Please design the end cover for the arm's pivots; one pattern must serve all four places, so we need 1,200 a year.

Each place is a machined face, just under 110 mm across at the smallest, with an 80 mm bore in its middle. In three of them the cover also works as a clamp: it pushes a loose bearing cup home through a shim pack and a steel spacer. The pack is outermost and ends 2 mm inside the face. The push is up to 3 kN at rest, and an estimated 14 kN when the arm's drive peaks. In the fourth it only closes the bore. The parts turn slowly, indoors in dust, and people brush past them.

The cover has to centre itself, push 2 mm into the bore and leave nothing to catch on.

It is a disc of 108 mm, about 1 mm inside the smallest face all round, with a spigot of 79.9 mm that enters the bore by exactly those 2 mm. The spigot's end is what presses on the shims, so the pack alone sets the preload.

Four M5 screws on a 94 mm circle stand in the land between bore and rim. At the drive's peak they share 14 kN, or 3.5 kN each, which M5 screws of class 12.9 bear. The disc is 8 mm thick: 5 mm sinks the heads flush and 3 mm remains under them.

Everything but the screw holes is round, so it is turned from 6061 bar, then drilled and painted. No mould is needed for 1,200 pieces.

CAD program (CadQuery, mm):

```python
"""Pivot cover."""

import cadquery as cq

CLEARANCE = {3: 3.4, 4: 4.5, 5: 5.5, 6: 6.6, 8: 9, 10: 11, 12: 13.5, 16: 17.5, 20: 22}
STUB_BEARING = (50, 80, 20)
COVER_D = 108
COVER_T = 8
COVER_HOLES = (94, 4, 45)

COVER_SPIGOT, COVER_SINK = (STUB_BEARING[1] - 0.1, 2), (9.5, 5)

spigot, deep = COVER_SPIGOT
pcd, count, first = COVER_HOLES

cover = (
    cq.Workplane("XY")
    .circle(COVER_D / 2)
    .extrude(COVER_T)
    .faces(">Z")
    .chamfer(1)
    .faces("<Z")
    .workplane()
    .circle(spigot / 2)
    .extrude(deep)
    .faces("<Z")
    .chamfer(0.5)
    .faces(">Z")
    .workplane()
    .polarArray(pcd / 2, first, 360, count)
    .cboreHole(CLEARANCE[5], *COVER_SINK)
)

result = cover
```
